Three power cables enter a switchgear cabinet through one opening in its 2 mm steel floor, 740 mm wide and 150 mm deep. We need the plate that closes it. It comes as two identical pieces that meet on the opening's long centreline, so that they can be laid round cables already in place.

Take the middle of that centreline as datum. The cables stand on it at −275, 0 and +275 mm, each in a rubber grommet made for a 70 mm hole with a groove 3 mm wide. On each side of the line, four M6 studs rise from the floor, 89 mm from the line, at ±102 and ±306 mm.

Each cable carries up to 1,250 A at 50 Hz, and each grommet hole surrounds just one phase. Indoor air, some condensation. We build 600 cabinets a year, so 1,200 pieces.

Each hole rings a single phase, so a steel plate would be magnetised by up to 1,250 A and heat up. Aluminium 5052 is non-magnetic and needs no coating indoors.

The grommet's groove sets the thickness at 3 mm. The piece is a flat rectangle, 780 × 103 mm. It laps the floor by 20 mm at the ends and 28 mm along the side. The studs run down the middle of that 28 mm lap, with 14 mm on either side.

Three half-round notches of 70 mm diameter lie on the straight edge. Two pieces set edge to edge complete the holes and hold the grommets by their grooves. The four stud holes are 6.6 mm and symmetrical about the middle, so one drawing serves both sides.

Everything is in the outline, so the part is laser cut, with no bends and no tool to pay for.

The model, in OpenSCAD:

```openscad
// Gland plate. One half of the split, non-magnetic plate.

$fn = 96;

THICK = 3;
GLAND_X = 370;
GLAND_HALF = 75;
GLAND_D = 70;
POLE_PITCH = 275;
PHASES = [-POLE_PITCH, 0, POLE_PITCH];

CLEARANCE_M6 = 6.6;

GLAND_STUDS = [for (x = [-306, -102, 102, 306]) [x, GLAND_HALF + 14]];
GLAND_EDGE = GLAND_HALF + 28;

module discs(diameter, centres) {
    for (centre = centres)
        translate(centre)
            circle(d = diameter);
}

linear_extrude(height = THICK)
    difference() {
        translate([-(GLAND_X + 20), 0])
            square([2 * (GLAND_X + 20), GLAND_EDGE]);
        discs(GLAND_D, [for (x = PHASES) [x, 0]]);
        discs(CLEARANCE_M6, GLAND_STUDS);
    }
```
